Output wheel and shaft of a splash-proof servo. Heights from the wheel's underside, mm.
- 0.54 N m at stall; the horn's link pulls 28 N at height 18.
- Driven by a PA6-GF30 pinion 11.2 away: 9 teeth, module 0.7, 20°, shift +0.3, 0 to 4.85. Above it a 14.6 disc reaches 7.85.
- Bushes, bore 6, length 2, at -5.55 and 8.3; thrust floor at -5.55. O-ring 6 × 1 from 10.3 to 11.5.
- Standard 25-tooth spline, 5.9 over 5.3, 3.5 long, top at 15.85; horn screw 2.9 × 9.5 from above.
- Potentiometer shaft from below: 3 across, flats 2 apart from 1.45 to its tip at 4.45. It must turn without play and take no side load.
- Stops 1 mm behind the axis, from 4.9 out and 4.95 up; travel ±90°.
- 50,000 a year.

Wheel, journals, spline and stop lug are moulded as one, so no joint carries the torque. PBT-GF30 takes up little water, so the 5.96 mm journals keep their 0.04 of play, and it differs from the pinion's plastic.

At 11.2 mm centres the wheel has 23 teeth, all 4.6 mm of face in mesh. It is cored 2.4 deep round the hub to even the walls. A lug 2 wide crosses the coring and reaches 6.9 out to the stops.

The spline's root is the thin place: 5.3 mm with a 2.9 screw inside gives 16 × 540 × 5.3 / (π × (5.3⁴ - 2.9⁴)) = 20 MPa in shear.

The potentiometer's slot is 2.2 wide. Four ribs in it stand 1.92 apart and bite 0.08 on the flats, while the shaft can float along them.

The three gates lie on the end of the lower journal, in notches 0.5 deep, so their scars stay off the thrust face.

The part in build123d (millimetres):

```python
"""Output gear."""

from math import acos, cos, pi, radians, sin, tan
from build123d import *

DRAFT, FINE_DRAFT = 1, 0.6
LEAD_IN, SMALL_LEAD_IN, EDGE_BREAK, ROOT_R = 0.3, 0.2, 0.1, 0.4
PRESSURE_ANGLE = 20
SLOW_BACKLASH = 0.04
OUTPUT_WHEEL = (0.7, 23, -0.3, 0.85, SLOW_BACKLASH)
WHEEL_1_FACE = 1
WHEEL_2_FACE = 1.8
OUTPUT_FACE = 4.6
END_PLAY, COVER_PLAY, GEAR_GAP = 0.05, 0.15, 0.25  # under and over each gear, and between wheels that pass each other
Z_GEAR_1 = 22.25
Z_GEAR_2 = Z_GEAR_1 + WHEEL_1_FACE + GEAR_GAP
Z_GEAR_3 = Z_OUTPUT = Z_GEAR_2 + WHEEL_2_FACE + GEAR_GAP
BUSH_BORE = 6
BUSH_L = 2
BUSH_PLAY = 0.04
Z_LOWER_BUSH, Z_UPPER_BUSH = 20, 33.85
JOURNAL_D = BUSH_BORE - BUSH_PLAY
HUB_D, CORING_D, CORING_DEPTH = 7.2, 10.8, 2.4
GATE_R, GATE_NOTCH, GATE_SINK, GATES, NEUTRAL = 2.45, 1.2, 0.5, 3, 180  # notches keep the gates' scars off the thrust face; one lies toward the mesh at neutral
Z_SLOT, SLOT_DEPTH, SLOT_PLAY, SHAFT_WAY = 27.6, 2.7, 0.2, 3.8  # the way under the slot stays clear of the shaft
SLOT_RIB_D, SLOT_RIB_PITCH, RIB_BITE = 0.6, 1.2, 0.08  # crush ribs take the play out of the feedback; the bite is across both sides
LUG_W = 2
LUG_R = 6.9
LUG_H = 1.6
SPLINE_TEETH, SPLINE_D, SPLINE_ROOT, SPLINE_L, Z_SPLINE_TOP = 25, 5.9, 5.3, 3.5, 41.4  # 25T standard servo spline
SPLINE_PILOT, SPLINE_PILOT_DEPTH = 2.5, 10.1
SHAFT_GROOVE_W = 1.2
POT_SHAFT_D = 3
POT_FLATS = 2
UP = (Align.CENTER, Align.CENTER, Align.MIN)
FLIP = Rot(180, 0, 0)


def level(z):
    return Plane.XY.offset(z)


def revolved(*corners, rounded=()):
    """A round body about z from the (radius, z) corners of its section, some of them rounded."""
    with BuildPart() as body:
        with BuildSketch(Plane.XZ) as section:
            Polygon(*corners, align=None)
            if rounded:
                fillet([section.vertices().sort_by_distance(corners[k])[0] for k in rounded], ROOT_R)
        revolve(axis=Axis.Z)
    return body.part


def drafted(outline, height, angle, end_r=0):
    """A level sketch extruded up or down, its sides leaning in by the angle and its far edges rounded."""
    bodies = []
    for face in outline.faces():
        with BuildPart() as body:
            extrude(face, abs(height), dir=(0, 0, height))
            sides = [f for f in body.faces() if f.bounding_box().size.Z > abs(height) / 2]
            draft(sides, Plane(face.center(), z_dir=(0, 0, height)), angle)
            if end_r:
                fillet(body.edges().group_by(Axis.Z)[-1 if height > 0 else 0], end_r)
        bodies.append(body.part.solid())
    return bodies


def bore(d, depth, lead_in=LEAD_IN, taper=0, round_floor=False):
    """A hole from z = 0 downward with a chamfered mouth."""
    r = d / 2
    return revolved((0, 0), (0, -depth), (r - depth * tan(radians(taper)), -depth), (r, -lead_in), (r + lead_in, 0), rounded=[2] * round_floor)


def peg(d, height, lead_in=LEAD_IN, taper=0, round_root=False):
    """A stud from z = 0 upward with a chamfered tip."""
    r, foot = d / 2, d / 2 + height * tan(radians(taper))
    tip = (r, height - lead_in), (r - lead_in, height), (0, height)
    if round_root:
        return revolved((0, -EDGE_BREAK), (foot + 2 * ROOT_R, -EDGE_BREAK), (foot + 2 * ROOT_R, 0), (foot, 0), *tip, rounded=[3])
    return revolved((0, 0), (foot, 0), *tip)


def polar(r, angle):
    return r * cos(angle), r * sin(angle)


def tip_radius(gear):
    module, teeth, shift, addendum, _ = gear
    return module * (teeth / 2 + shift + addendum)


def toothing(gear, z=0, turn=0):
    """An involute spur outline with full round roots at height z, with a tooth on +x, or so many pitches further on."""
    module, teeth, shift, _, thinning = gear
    alpha, pitch = radians(PRESSURE_ANGLE), 2 * pi / teeth
    base, root, tip = module * teeth / 2 * cos(alpha), module * (teeth / 2 - 1.25 + shift), tip_radius(gear)
    involute = lambda a: tan(a) - a
    half = lambda r: (pi / 2 + 2 * shift * tan(alpha) - thinning) / teeth + involute(alpha) - involute(acos(base / r))
    foot = max(base, root)
    for _ in range(8):  # the flank ends where the root's round is tangent to it
        gap = pitch / 2 - half(foot)
        bottom = foot * (cos(gap) - sin(gap) * tan(pi / 4 - (acos(base / foot) + gap) / 2))
        foot = max(base, foot + root - bottom)
    flank = (foot, (foot + tip) / 2, tip)
    with BuildSketch(level(z)) as outline:
        with BuildLine():
            for k in range(teeth):
                a = (k + turn) * pitch
                ThreePointArc(*[polar(r, a - half(r)) for r in flank])
                ThreePointArc(polar(tip, a - half(tip)), polar(tip, a), polar(tip, a + half(tip)))
                ThreePointArc(*[polar(r, a + half(r)) for r in reversed(flank)])
                ThreePointArc(polar(foot, a + half(foot)), polar(root, a + pitch / 2), polar(foot, a + pitch - half(foot)))
        make_face()
    return outline.sketch


def serration(z, grip=0):
    """The 25-tooth spline at height z, less a grip on its diameters."""
    pitch, land = 2 * pi / SPLINE_TEETH, 0.13
    tip, root = (SPLINE_D - grip) / 2, (SPLINE_ROOT - grip) / 2
    steps = ((tip, -land), (tip, land), (root, 0.5 - land), (root, 0.5 + land))
    with BuildSketch(level(z)) as outline:
        Polygon(*[polar(r, (k + share) * pitch) for k in range(SPLINE_TEETH) for r, share in steps], align=None)
    return outline.sketch


def double_flat(z, play=0):
    """The drive end of the potentiometer's shaft at height z."""
    with BuildSketch(level(z)) as outline:
        Circle((POT_SHAFT_D + play) / 2)
        Rectangle(2 * POT_SHAFT_D, POT_FLATS + play, mode=Mode.INTERSECT)
    return outline.sketch


foot, slot, seal_top = (z - Z_OUTPUT for z in (Z_LOWER_BUSH + END_PLAY, Z_SLOT, Z_UPPER_BUSH + BUSH_L + SHAFT_GROOVE_W))
web, hub_top, top = OUTPUT_FACE - CORING_DEPTH, Z_UPPER_BUSH - COVER_PLAY - Z_OUTPUT, Z_SPLINE_TOP - Z_OUTPUT
with BuildPart() as gear:
    # wheel, cored from above round its hub, with the stop lug across the coring
    extrude(toothing(OUTPUT_WHEEL), OUTPUT_FACE)
    with Locations((0, 0, OUTPUT_FACE)):
        add(bore(CORING_D, CORING_DEPTH, EDGE_BREAK, 2 * DRAFT, round_floor=True), mode=Mode.SUBTRACT)
    with Locations((0, 0, web)):
        add(peg(HUB_D, hub_top - web, SMALL_LEAD_IN, FINE_DRAFT, round_root=True))
    with BuildSketch(level(web), mode=Mode.PRIVATE) as lug:
        Rectangle(LUG_R, LUG_W + 2 * CORING_DEPTH * tan(radians(FINE_DRAFT)), align=(Align.MIN, Align.CENTER))
    add(drafted(lug.sketch, CORING_DEPTH, FINE_DRAFT))
    with Locations((LUG_R / 2, 0, OUTPUT_FACE)):
        Box(LUG_R, LUG_W, LUG_H, align=UP)
    # journals and spline
    with Locations(FLIP):
        add(peg(JOURNAL_D, -foot, SMALL_LEAD_IN))
        add(peg(JOURNAL_D + 2 * EDGE_BREAK, -foot - BUSH_L - EDGE_BREAK, SMALL_LEAD_IN, DRAFT, round_root=True))
    with Locations((0, 0, foot)):
        with PolarLocations(GATE_R, GATES, NEUTRAL):
            Box(2 * GATE_NOTCH, GATE_NOTCH, GATE_SINK, align=UP, mode=Mode.SUBTRACT)
    with Locations((0, 0, hub_top)):
        Cylinder(JOURNAL_D / 2, seal_top - hub_top, align=UP)
    with Locations((0, 0, seal_top)):
        neck = top - SPLINE_L - seal_top + SMALL_LEAD_IN
        add(peg(JOURNAL_D - 2 * neck * tan(radians(DRAFT)), neck, SMALL_LEAD_IN, DRAFT))
    with BuildPart():
        extrude(serration(top - SPLINE_L), SPLINE_L, taper=FINE_DRAFT)
        with Locations((0, 0, top - SPLINE_L)):
            add(peg(SPLINE_D + 2 * EDGE_BREAK, SPLINE_L, LEAD_IN), mode=Mode.INTERSECT)
    # way and slot for the potentiometer's shaft, which floats along the flats between four ribs with tapered ends
    with Locations(Pos(0, 0, foot) * FLIP):
        add(bore(SHAFT_WAY, slot - foot, SMALL_LEAD_IN, FINE_DRAFT), mode=Mode.SUBTRACT)
    extrude(double_flat(slot, SLOT_PLAY), SLOT_DEPTH, taper=FINE_DRAFT, mode=Mode.SUBTRACT)
    with Locations(Pos(0, 0, slot + SLOT_DEPTH) * FLIP):
        with GridLocations(SLOT_RIB_PITCH, POT_FLATS - RIB_BITE + SLOT_RIB_D, 2, 2):
            add(peg(SLOT_RIB_D, SLOT_DEPTH - EDGE_BREAK, SMALL_LEAD_IN))
    # the horn screw's pilot hole
    with Locations((0, 0, top)):
        add(bore(SPLINE_PILOT, SPLINE_PILOT_DEPTH, taper=FINE_DRAFT), mode=Mode.SUBTRACT)

result = gear.part
```
